We need a cover for a small 24 V distribution board on an upright steel plate. The board measures 70 mm across and 76 mm high, and its top face is 7.6 mm off the plate. From the board's centre, four M3 threads, 9 mm deep, lie at ±41 mm both ways. Ten leads, each 4 mm thick, come down from above in a row 56 mm wide, up to 19 mm off the plate; two more, 6.5 and 4 mm, come up from below, nearer to it. All of them end on the board, the ten in plugs. Brackets and other leads leave a space 93 mm wide. The board gets warm, and the room is full of yarn ends that mustn't reach it in quantity. It's five covers a year, and a mould is out of the question.

At five a year without a mould, the cover is printed in nylon powder. That also lets screw posts, vents and slots come in one piece.

It is a box 92 mm square and 30 mm deep with 2 mm walls, which just fits the 93 mm space. About 20 mm stays free above the board for the plugs. The top and bottom walls each have a slot 62 mm wide and 20 mm high, open toward the plate. The cover can therefore come off and go back on with the leads plugged in, and the 56 mm row fits through.

The same two slots let warm air rise through the box. Sixty-six holes in the front help, and at 2 mm each they keep most loose yarn out. The slots alone would let it in: each opens 1240 mm², of which the leads fill a tenth at the top and less below. So a strip of coarse, flame-retardant filter foam, 70 × 28 × 5 mm, is glued inside each of these two walls, slit from the plate's side for the leads. It fits between the screw posts, reaches the plate and stays 1 mm clear of the board. Air still passes through it, as long as the fluff that it catches is vacuumed off now and then. The four screw posts are 9.6 mm across and clear the board's sides by 1.2 mm. The screw heads sit deep in them on 4 mm of nylon, so short M3 × 10 screws will do.

CAD program (CadQuery, mm):

```python
"""Supply cover. The plate's face is z = 0, the board's centre lies on the z axis, and y points up.
Vented; the ten leads enter by the slot on top, the other two by the one below.
A strip of filter foam, 70 x 28 x 5, is glued inside each slotted wall and slit for the leads; it isn't drawn."""

import cadquery as cq

CLEAR = {2: 2.4, 2.5: 2.9, 3: 3.4, 4: 4.5, 5: 5.5, 6: 6.6, 8: 9, 10: 11, 12: 13.5}
SUPPLY_SIZE = (92, 92, 30)
SUPPLY_SCREWS = [(x, y) for x in (-41, 41) for y in (-41, 41)]


def tile(size, height, r=0):
    """A block standing on z = 0; r rounds its upright edges."""
    block = cq.Workplane("XY").rect(*size).extrude(height)
    return block.edges("|Z").fillet(r) if r else block


vents = [(x, y) for y in (-42, -38, -13, -6, 19, 26) for x in range(-30, 31, 6)]
box = (
    tile(SUPPLY_SIZE[:2], SUPPLY_SIZE[2], 4)
    .cut(tile((SUPPLY_SIZE[0] - 4, SUPPLY_SIZE[1] - 4), SUPPLY_SIZE[2] - 2, 2))
    .union(cq.Workplane("XY").pushPoints(SUPPLY_SCREWS).circle(9.6 / 2).extrude(SUPPLY_SIZE[2]))
    .faces(">Z")
    .workplane(origin=(0, 0, SUPPLY_SIZE[2]))
    .pushPoints(SUPPLY_SCREWS)
    .cboreHole(CLEAR[3], 6.4, SUPPLY_SIZE[2] - 4)
    .pushPoints(vents)
    .hole(2)
    .cut(tile((62, SUPPLY_SIZE[1] + 2), 20))
)

result = box
```
